The hollow base of a palletizing robot is open underneath, and a loop of cables lies in it. This part closes the opening and carries the loop.

Measured from the robot's vertical axis, with x forward:
- The opening has a radius of 322 mm and ends at x = 290 in front. A straight-sided tail, 176 mm to each side, runs back to x = −363.
- The base has six M6 threads on a radius of 329 mm, at 36°, 90° and 140° to either side of forward.
- A 1 mm plastic sheet lies between this part and the base. The cables glide on it.
- Foot pads stand outside a radius of 338 mm. The connector box begins at x = −383. There are 17 mm of height below the plastic sheet.

The cables weigh a few kilograms. Expect dust and splashes. 800 a year.

This is a flat lid with a light load, so it is laser-cut from 2 mm S235 sheet and powder-coated. It needs no folds, because the screws hold its edge against the base.

The outline follows the opening and laps over its rim. The round part has a radius of 336 mm, 14 mm beyond the opening and 2 mm short of the foot pads. The tail is 190 mm to each side and ends at x = −378, 5 mm short of the connector box. In front a straight cut at x = 305 still covers the opening by 15 mm.

Six 6.6 mm holes match the base's threads. They lie close to the edge, with 3.7 mm of sheet outside them, which is enough for screws that only clamp. The same screws hold the plastic sheet, so that needs no fastening of its own.

The part in CadQuery (millimetres):

```python
"""Base cover."""

from math import cos, radians, sin
import cadquery as cq

CLEAR = {3: 3.4, 4: 4.5, 5: 5.5, 6: 6.6, 8: 9, 10: 11, 12: 13.5, 16: 17.5}


def polar(r, angle):
    return (r * cos(radians(angle)), r * sin(radians(angle)))


COVER_R, COVER_TAIL, COVER_T = 336, (-378, 305, 190), 2  # its rear, front and half width
COVER_SCREWS = [polar(329, s * a) for s in (-1, 1) for a in (36, 90, 140)]

t = COVER_T

rear, front, half = COVER_TAIL
tail = (
    cq.Workplane("XY", origin=(rear, 0, 0))
    .box(-rear, 2 * half, t, centered=(False, True, False))
    .edges("|Z")
    .fillet(10)
)
nose = cq.Workplane("XY", origin=(front, 0, 0)).box(
    COVER_R + 1 - front, 2 * half, t, centered=(False, True, False)
)
screws = cq.Workplane("XY").pushPoints(COVER_SCREWS).circle(CLEAR[6] / 2).extrude(t)

cover = cq.Workplane("XY").circle(COVER_R).extrude(t).union(tail).cut(nose).cut(screws)

result = cover
```
